Floor of a tabletop camera, 100,000 a year. Origin: table level on the centre line; y points to the back.
- Base shell above: 79.6 mm across at z 16.5, rebate of 38.8 radius and 2.2 deep, 1 mm key at the back.
- Motor frame: four 4.4 mm bosses ending at z 25.5, at radius 25, 45° from the axes.
- Speaker: 28 mm, facing down at z 5, on a foam ring 22 to 28 mm across, squeezed from 1.5 to 1 mm. Its clamp rests at (±18.5, 0), z 7.4.
- Supply board: underside z 7.7, holes at (±9.5, 30.2). USB-C receptacle 8.94 × 3.2 mm, centre z 10.5, mouth at y 36; plug grips up to 12.35 × 6.5 mm.
- Wall bracket: two studs 53 mm apart, 3.4 mm necks, heads passing 7 mm; must lock by a twist.
- Four stick-on feet, 10 × 2 mm.
- 50 N from above; air must pass through.

Four pillars stand directly over the feet, so whatever part of a 50 N push comes through the motor frame goes straight down. The feet also cover the screw wells inside the pillars.

One ABS moulding with 1.8 mm walls does the rest. It is open at the top, its mould parts straight up and down, and a single slide forms the USB port with its 13 × 7 mm recess.

The sole is 1.2 mm above the table, which lets sound out from under the speaker. The grille has 37 holes of 2.3 mm, 154 mm² in all. A raised ring seats the foam.

Each stud enters a 7 mm hole and turns 36° along a 3.6 mm track. A nub on a spring finger stands 0.45 mm into the track. The studs are fixed 53 mm apart, so each 3.4 mm neck keeps to the middle of its track, 0.1 mm from the edge, pushes the nub aside by 0.35 mm and is then locked.

Fifty-six flutes ring the side, and 52 are open for air. Those nearest the port stay shut. The pillars' sockets centre the cup: they fit round the bosses of the motor frame, which is screwed into the shell, with 0.1 mm to spare all round. The lip stands 0.3 mm clear of the shell and only covers the seam; its notch at the back takes the key.

The model, in FreeCAD:

```python
"""Bottom cup."""

import math
import FreeCAD as App
import Part
from FreeCAD import Vector

BASE_R = 39.8
SEAM_Z = 16.5  # the cup meets the shell at the widest line
SOLE_Z = 1.2
CUP_SIDE_R, CUP_HEEL_R = 22, 6  # the two arcs of the cup's outline
FLUTES, FLUTE_W, FLUTE_DEPTH, FLUTE_TOP = 60, 1.3, 0.6, 11
VENT_AT, VENT_L, VENT_W = 32.6, 2.8, 1.3  # flutes away from the port are open at their lower ends
SLOT_Z = 10  # at the back they are open up to here
WALL, PLATE, RIB = 1.8, 1.6, 1.1
DRAFT = 0.75  # ribs and seats; round posts take one degree
SLOPE, POST_SLOPE = math.tan(math.radians(DRAFT)), math.tan(math.radians(1))
LIP_H = 2
LIP_T = 1
FIT = 0.1
LEAD_IN, ROOT_R = 0.3, 0.4
SCREW_L = 6
PILOT_D = 1.6
CLEAR_D = 2.2
BOSS_D, PILLAR_D, COUNTERBORE_D, SPIGOT_H = 4.4, 7, 4.4, 1.2
BOARD_T = 1.2
CUP_SCREW_R, CUP_SEAT_Z = 25, 25.5
FLOOR_Z = SOLE_Z + WALL
SEAM_PLAY = 0.3
CUP_LIP_R = BASE_R - LIP_T - SEAM_PLAY
FOOT_D, FOOT_H = 10, 2
SPEAKER_D = 28  # outside diameter
SPEAKER_RIM = 2  # width of the gasket on the rim
GASKET_Z = FLOOR_Z + 1
CLAMP_Z, CLAMP_HOLES = 7.4, [(18.5, 0), (-18.5, 0)]
GRILLE_D, GRILLE_PITCH = 2.3, 3.4
TWIST_R, TWIST_ANGLE, TWIST_W, TWIST_ENTRY = 26.5, 36, 3.6, 7  # for the wall bracket's two studs, 3.4 at the neck
DETENT_W, DETENT_ANGLE, DETENT_GAP = 1.8, 26, 1.2  # a spring finger beside each slot
NUB_R, NUB_H, NUB_ANGLE = 1, 0.45, 3.4  # its nub, which a stud passes with 2.6 N
USB_W = 8.94
USB_H = 3.2
PORT_Z, PORT_Y, PORT_WALL = 10.5, 36.1, 1.1
GRIP_W, GRIP_H, GRIP_R = 13, 7, 1  # for the largest USB Type-C overmould, 12.35 x 6.5
SUPPLY_FACE = PORT_Z - USB_H / 2
SUPPLY_Z = SUPPLY_FACE - BOARD_T
SUPPLY_HOLES = [(9.5, 30.2), (-9.5, 30.2)]
ORIGIN, Z_AXIS = Vector(0, 0, 0), Vector(0, 0, 1)


def polar(r, angle):
    return r * math.cos(math.radians(angle)), r * math.sin(math.radians(angle))


def lift(points, z):
    return [Vector(x, y, z) for x, y in points]


CUP_SCREWS = [polar(CUP_SCREW_R, a) for a in range(45, 360, 90)]
HEEL_ANGLE = math.degrees(math.asin((SEAM_Z - SOLE_Z - CUP_HEEL_R) / (CUP_SIDE_R - CUP_HEEL_R)))


def turned(*points):
    """A round body from half its section, as (radius, z)."""
    half = [Vector(r, 0, z) for r, z in points]
    return Part.Face(Part.makePolygon(half + half[:1])).revolve(ORIGIN, Z_AXIS, 360)


def post(d, length, slope=POST_SLOPE):
    """A drafted post, d across at its tip on z = 0, with its root at z = length, below the tip."""
    return Part.makeCone(d / 2 + abs(length) * slope, d / 2, abs(length), Vector(0, 0, length))


def pilot(depth, d=PILOT_D):
    """The hole for a thread-forming screw, with its lead-in on z = 0."""
    mouth = math.copysign(LEAD_IN, depth)
    return turned((0, 0), (d / 2 + LEAD_IN, 0), (d / 2, mouth), (d / 2 - abs(depth) * SLOPE, depth), (0, depth))


def pillar_bore(depth):
    """Inside a screw pillar: the socket for the mating boss above z = 0, the floor, and the well for the screw's head."""
    socket, well = BOSS_D / 2 + FIT, COUNTERBORE_D / 2
    return turned((0, SPIGOT_H), (socket + LEAD_IN, SPIGOT_H), (socket, SPIGOT_H - LEAD_IN), (socket, 0), (CLEAR_D / 2, 0), (CLEAR_D / 2, -PLATE),
                  (well, -PLATE), (well + (depth - PLATE) * POST_SLOPE, -depth), (0, -depth))


def rib(x0, x1, y0, y1, tip, root):
    """A drafted rib, of these sizes at its tip."""
    outlines = []
    for z, grow in ((root, abs(root - tip) * SLOPE), (tip, 0)):
        corners = lift([(x0 - grow, y0 - grow), (x1 + grow, y0 - grow), (x1 + grow, y1 + grow), (x0 - grow, y1 + grow)], z)
        outlines.append(Part.makePolygon(corners + corners[:1]))
    return Part.makeLoft(outlines, True, True)


def arc_edge(r, start, end):
    """An arc about the origin, from one angle to another."""
    return Part.Arc(*lift([polar(r, a) for a in (start, (start + end) / 2, end)], 0)).toShape()


def end_cap(r, angle, width, side):
    """The round end of a strip along an arc; side is 1 at its last angle and -1 at its first."""
    x, y = polar(r, angle)
    dx, dy = polar(side * width / 2, angle + 90)
    return Part.Arc(*lift([polar(r - width / 2, angle), (x + dx, y + dy), polar(r + width / 2, angle)], 0)).toShape()


def arc_band(r, angles, width):
    """A strip with round ends along an arc."""
    start, end = angles
    return Part.Face(Part.Wire([arc_edge(r - width / 2, start, end), end_cap(r, end, width, 1),
                                arc_edge(r + width / 2, end, start), end_cap(r, start, width, -1)]))


def cup_point(inset, angle):
    """A point of the cup's side arc, that many degrees below the seam."""
    r, z = polar(CUP_SIDE_R - inset, -angle)
    return BASE_R - CUP_SIDE_R + r, SEAM_Z + z


def cup_skin(inset=0):
    """The body inside the cup, so far in from the outside."""
    heel_r, heel_z = cup_point(CUP_HEEL_R, HEEL_ANGLE)
    dr, dz = polar(CUP_HEEL_R - inset, -(HEEL_ANGLE + 90) / 2)
    top, middle, joint = [Vector(r, 0, z) for r, z in (cup_point(inset, a) for a in (0, HEEL_ANGLE / 2, HEEL_ANGLE))]
    sole = Vector(heel_r, 0, SOLE_Z + inset)
    side = Part.Arc(top, middle, joint).toShape()
    heel = Part.Arc(joint, Vector(heel_r + dr, 0, heel_z + dz), sole).toShape()
    rest = Part.makePolygon([sole, Vector(0, 0, sole.z), Vector(0, 0, SEAM_Z), top])
    return Part.Face(Part.Wire([side, heel] + rest.Edges)).revolve(ORIGIN, Z_AXIS, 360)


def flute(vent):
    """A groove down the cup's side, and its vent."""
    start = math.degrees(math.asin((SEAM_Z - FLUTE_TOP) / CUP_SIDE_R))
    outer = (FLUTE_W + 0.3) / 2
    inner = outer - 2 * FLUTE_DEPTH / math.tan(math.radians(76))
    r0, z0 = cup_point(-FLUTE_DEPTH, start)
    r1, z1 = cup_point(FLUTE_DEPTH, start)
    profile = Part.makePolygon([Vector(r0, -outer, z0), Vector(r0, outer, z0), Vector(r1, inner, z1), Vector(r1, -inner, z1), Vector(r0, -outer, z0)])
    groove = Part.Face(profile).revolve(Vector(BASE_R - CUP_SIDE_R, 0, SEAM_Z), Vector(0, 1, 0), 33)
    if vent == "hole":
        groove = groove.fuse(Part.makeBox(VENT_L, VENT_W, 2 * FLOOR_Z, Vector(VENT_AT - VENT_L / 2, -VENT_W / 2, 0)))
    if vent == "slot":
        groove = groove.fuse(rib(VENT_AT - VENT_L / 2, BASE_R, -VENT_W / 2, VENT_W / 2, SLOT_Z, 0))
    return groove


def grip_outline(grow, y):
    """The outline of the plug's grip, so much larger all round."""
    x, z, r = GRIP_W / 2 - GRIP_R, GRIP_H / 2 - GRIP_R, GRIP_R + grow
    corners = []
    for cx, cz, start in ((x, z, 0), (-x, z, 90), (-x, -z, 180), (x, -z, 270)):
        turn = [polar(r, start + a) for a in (0, 45, 90)]
        corners.append([Vector(cx + dx, y, PORT_Z + cz + dz) for dx, dz in turn])
    edges = []
    for corner, following in zip(corners, corners[1:] + corners[:1]):
        edges += [Part.Arc(*corner).toShape(), Part.makeLine(corner[2], following[0])]
    return Part.Wire(edges)


def port():
    """The recess for a USB-C plug's grip and the hole for the receptacle."""
    recess = Part.makeLoft([grip_outline(0, PORT_Y), grip_outline(6 * POST_SLOPE, PORT_Y + 6)], True, True)
    x, r = (USB_W - USB_H) / 2, USB_H / 2 + 0.2
    a, b, c, d, e, f = [Vector(px, PORT_Y, PORT_Z + pz) for px, pz in ((x, -r), (x + r, 0), (x, r), (-x, r), (-x - r, 0), (-x, -r))]
    slot = Part.Wire([Part.Arc(a, b, c).toShape(), Part.makeLine(c, d), Part.Arc(d, e, f).toShape(), Part.makeLine(f, a)])
    return recess.fuse(Part.Face(slot).extrude(Vector(0, -PORT_WALL - FIT, 0)))


def twist_slot():
    """A slot for one of the bracket's studs: its entry, its track, and the cuts that free a finger whose nub locks the stud at the end."""
    end, edge = -TWIST_ANGLE / 2, TWIST_R - TWIST_W / 2
    relief = edge - DETENT_W - DETENT_GAP / 2
    depth = Vector(0, 0, FLOOR_Z)
    track = arc_band(TWIST_R, (end, -end), TWIST_W).extrude(depth)
    entry = Part.makeCylinder(TWIST_ENTRY / 2, FLOOR_Z, Vector(*polar(TWIST_R, -end), 0))

    # the cut behind the finger and across its tip, drawn with the tip on the x axis
    half, sweep = DETENT_GAP / 2, DETENT_ANGLE + 1
    corner = math.degrees(math.asin(half / (relief + half)))
    dx, dy = polar(half, 45)
    across = Part.makePolygon(lift([polar(relief + half, corner), (TWIST_R, half), (TWIST_R, -half), (relief, -half)], 0))
    turn = Part.Arc(Vector(relief, -half, 0), Vector(relief - dx, -dy, 0), Vector(relief - half, 0, 0)).toShape()
    outline = Part.Wire([arc_edge(relief - half, 0, sweep), end_cap(relief, sweep, DETENT_GAP, 1), arc_edge(relief + half, sweep, corner)]
                        + across.Edges + [turn])
    finger = Part.Face(outline).extrude(depth).rotated(ORIGIN, Z_AXIS, end - 1)

    nub = Part.makeCylinder(NUB_R, FLOOR_Z, Vector(*polar(edge + NUB_H - NUB_R, end + NUB_ANGLE), 0))
    return track.fuse([entry, finger]).cut(nub).removeSplitter()


seat_r, lip_in = SPEAKER_D / 2 + 0.2, CUP_LIP_R - LIP_T
fittings = rib(-GRIP_W / 2 - RIB, GRIP_W / 2 + RIB, PORT_Y - PORT_WALL + FIT, BASE_R, PORT_Z + GRIP_H / 2 + RIB, SOLE_Z)
posts = [post(BOSS_D, SOLE_Z - SUPPLY_Z).translated(p) for p in lift(SUPPLY_HOLES, SUPPLY_Z)]
posts += [post(BOSS_D, SOLE_Z - CLAMP_Z).translated(p) for p in lift(CLAMP_HOLES, CLAMP_Z)]
fittings = fittings.fuse(posts).common(cup_skin(WALL / 2))

cup = cup_skin().cut(cup_skin(WALL))
lip = turned((lip_in - 1.5 * FIT, SEAM_Z - 6), (CUP_LIP_R, SEAM_Z - 6), (CUP_LIP_R, SEAM_Z), (CUP_LIP_R - FIT / 2, SEAM_Z + LIP_H), (lip_in, SEAM_Z + LIP_H))
cup = cup.fuse(lip)  # the lip runs down into the wall

# notch for the shell's key
wide = (LIP_T + 1.2) / 2
narrow = wide - LIP_H / math.tan(math.radians(78))
notch = [Vector(x, BASE_R, z) for x, z in ((-narrow, SEAM_Z), (narrow, SEAM_Z), (wide, SEAM_Z + LIP_H), (-wide, SEAM_Z + LIP_H))]
cup = cup.cut(Part.Face(Part.makePolygon(notch + notch[:1])).extrude(Vector(0, -2 * WALL, 0)))

cup = cup.fuse(fittings)
speaker_seat = turned((SPEAKER_D / 2 - SPEAKER_RIM - 0.2, FLOOR_Z), (seat_r + RIB + FIT, FLOOR_Z), (seat_r + RIB, GASKET_Z + 2), (seat_r + FIT, GASKET_Z + 2),
                      (seat_r, GASKET_Z), (SPEAKER_D / 2 - SPEAKER_RIM - FIT, GASKET_Z))
pillars = [post(PILLAR_D, FLOOR_Z - CUP_SEAT_Z - SPIGOT_H).translated(p) for p in lift(CUP_SCREWS, CUP_SEAT_Z + SPIGOT_H)]
cup = cup.fuse([speaker_seat] + pillars).removeSplitter()

# the round inside corners that lie wholly on the flat of the floor
flat_r = cup_point(CUP_HEEL_R, HEEL_ANGLE)[0] - 0.1
circles = [e for e in cup.Edges if isinstance(e.Curve, Part.Circle) and abs(e.Curve.Center.z - FLOOR_Z) < 0.01]
roots = [e for e in circles if math.hypot(e.Curve.Center.x, e.Curve.Center.y) + e.Curve.Radius < flat_r]
cup = cup.makeFillet(ROOT_R, roots)

cup = cup.cut([pillar_bore(CUP_SEAT_Z).translated(p) for p in lift(CUP_SCREWS, CUP_SEAT_Z)])
cup = cup.cut([Part.makeCylinder(FOOT_D / 2 + 0.2, FOOT_H, p) for p in lift(CUP_SCREWS, 0)])
cup = cup.cut([pilot(0.9 - SCREW_L).translated(p) for p in lift(SUPPLY_HOLES, SUPPLY_Z) + lift(CLAMP_HOLES, CLAMP_Z)])
cup = cup.cut(port())

# speaker grille and the bracket's twist-lock slots
grille = []
for ring in range(4):
    count = max(6 * ring, 1)
    for k in range(count):
        grille.append(Part.makeCylinder(GRILLE_D / 2, FLOOR_Z, Vector(*polar(ring * GRILLE_PITCH, k * 360 / count), 0)))
cup = cup.cut(grille)
cup = cup.cut([twist_slot().rotated(ORIGIN, Z_AXIS, a) for a in (0, 180)])

angles = [(k + 0.5) * 360 / FLUTES for k in range(FLUTES)]
for vent, nearest, farthest in (("hole", 66, 360), ("slot", 24, 66), (None, 12, 24)):  # none at the port, and shut under the supply board
    groove = flute(vent)
    cup = cup.cut([groove.rotated(ORIGIN, Z_AXIS, a) for a in angles if nearest < abs(a - 90) < farthest])

result = cup.removeSplitter()
Part.show(result)
```
